Inside a toy quadcopter's rolling cage, this piece carries the cage's bearing inward from the hub, so that the axle can be short. Positions are along the axle from the cage's middle. The hub has a bore of 4.77 mm, from 61.2 mm to a floor at 66 mm. The bearing is a bush 3.6 mm across that needs a tight seat from 39 to 44 mm; its closed outer end has a moulding stub in the middle, under 1.5 mm wide and up to 0.4 high. A drop puts 12 N across the bush at 41 mm, or pushes it outward with 24 N. Low mass matters, and tools open along one line. Two go into each aircraft, 400,000 a year.

This is a short cantilever. At the hub's mouth the moment is 12 N x 20.2 mm = 242 N mm. A tube of 4.85 mm outside and 3.4 mm inside has 8.5 mm³ there, so the stress is 29 MPa, which PA6 carries in a knock.

The tube is hollow from both ends: the bush's seat on one side, and on the other a long core that saves mass and keeps the walls even. A web of 1.2 mm between them takes the 24 N.

Its outside is 4.85 mm in the hub and 5.1 mm further in. A band of 5.7 mm carries the parting line, and both ends draw away from it.

The bush's seat is 3.52 mm, 0.08 mm tight, with a small lead-in. In its floor a pocket of 1.6 x 0.5 mm takes the stub. Without it the bush would stop short and use up the cage's end float.

CAD program (CadQuery, mm):

```python
"""Hub sleeve."""

import cadquery as cq

PRESS = 0.08  # interference between moulded seats and what goes into them
BOSS_FROM = 61.2
BOSS_FLOOR = 66
SLEEVE_D, SLEEVE_FROM = 5.1, 39
SLEEVE_SEAT_D = 4.85
SLEEVE_CORE_D, SLEEVE_WEB = 3.3, 1.2
GATE_POCKET_D, GATE_POCKET_DEPTH = 1.6, 0.5  # in the floor of the bush's seat: it takes the stub of the bush's gate, so that the bush goes home
BAND_D, BAND_FROM, BAND_TO = 5.7, 44, 49.2
BUSH_D = 3.6
BUSH_TO = 44

outside, band, seat, bore, core = SLEEVE_D / 2, BAND_D / 2, SLEEVE_SEAT_D / 2, (BUSH_D - PRESS) / 2, SLEEVE_CORE_D / 2

# A closed (radius, height) outline, revolved about z
result = (
    cq.Workplane("XZ")
    .polyline([
        (0, BUSH_TO + GATE_POCKET_DEPTH), (GATE_POCKET_D / 2 - 0.1, BUSH_TO + GATE_POCKET_DEPTH), (GATE_POCKET_D / 2, BUSH_TO),
        (bore, BUSH_TO), (bore, SLEEVE_FROM + 0.3), (bore + 0.1, SLEEVE_FROM),
        (outside - 0.05, SLEEVE_FROM), (outside, BAND_FROM), (band - 0.05, BAND_FROM), (band, BAND_TO), (outside, BAND_TO),
        (seat, BOSS_FROM), (seat, BOSS_FLOOR - 0.4), (seat - 0.15, BOSS_FLOOR),
        (core + 0.1, BOSS_FLOOR), (core - 0.1, BUSH_TO + SLEEVE_WEB), (0, BUSH_TO + SLEEVE_WEB)])
    .close()
    .revolve(360, (0, 0, 0), (0, 1, 0))
)
```
